This small red accent fills the middle of a drone's black battery pad and has to share the battery's weight with it. It must stay on the flat top plate inside a window in that pad, which stands 1.5 mm above the plate; measured from the craft's middle, aft, the window runs from −19 to 35 mm and is 6.6 mm wide at −8, 8.4 mm at 0, 14 mm at 13 and 6.4 mm at 18. It is placed by hand and by eye, 1,500 times a year.

To share the load, the piece must be as thick as the pad around it, so it is die-cut from 1.5 mm self-adhesive chloroprene rubber, in red.

The outline is a spearhead 24.5 mm long and 9.3 mm across, which follows the window's own taper. Nearly 2 mm or more stays free all round, so a slightly crooked placing neither overlaps the pad nor catches the eye.

The narrow end is left 3 mm wide and every corner is rounded. A steel-rule die cannot be bent to a needle point, and a thin rubber tip would be the first place to peel.

The part in build123d (millimetres):

```python
"""Spear pad."""

import math
from build123d import *

PAD_T = 1.5
SPEAR_HALF = [(1.5, -7.5, 0.8), (1.9, 0, 10), (4.7, 11.5, 0.8), (0, 17.5, 0.8)]  # its point is widened for the steel rule


def outline(corners):
    """A face through corners (a, b) or (a, b, radius), with an arc wherever a radius is given."""
    points = [Vector(*c[:2]) for c in corners]
    if sum(p.cross(q).Z for p, q in zip(points, points[1:] + points[:1])) < 0:
        return outline(corners[::-1])
    ends, edges = [], []
    for before, at, after, corner in zip(points[-1:] + points, points, points[1:] + points[:1], corners):
        if len(corner) == 2:
            ends.append((at, None, at))
            continue
        back, on = (before - at).normalized(), (after - at).normalized()
        half, r = math.radians(back.get_angle(on)) / 2, corner[2]
        ends.append((at + back * r / math.tan(half), at + (back + on).normalized() * (r / math.sin(half) - r), at + on * r / math.tan(half)))
    for (start, middle, end), following in zip(ends, ends[1:] + ends[:1]):
        if middle is not None:
            edges.append(Edge.make_three_point_arc(start, middle, end))
        edges.append(Edge.make_line(end, following[0]))
    return Face(Wire(edges))


def both_sides(half):
    """Corners of an outline that is symmetric about x = 0."""
    return half + [(-c[0], *c[1:]) for c in half[::-1] if c[0]]


with BuildPart() as part:
    with BuildSketch():
        add(outline(both_sides(SPEAR_HALF)))
    extrude(amount=PAD_T)

result = part.part
```
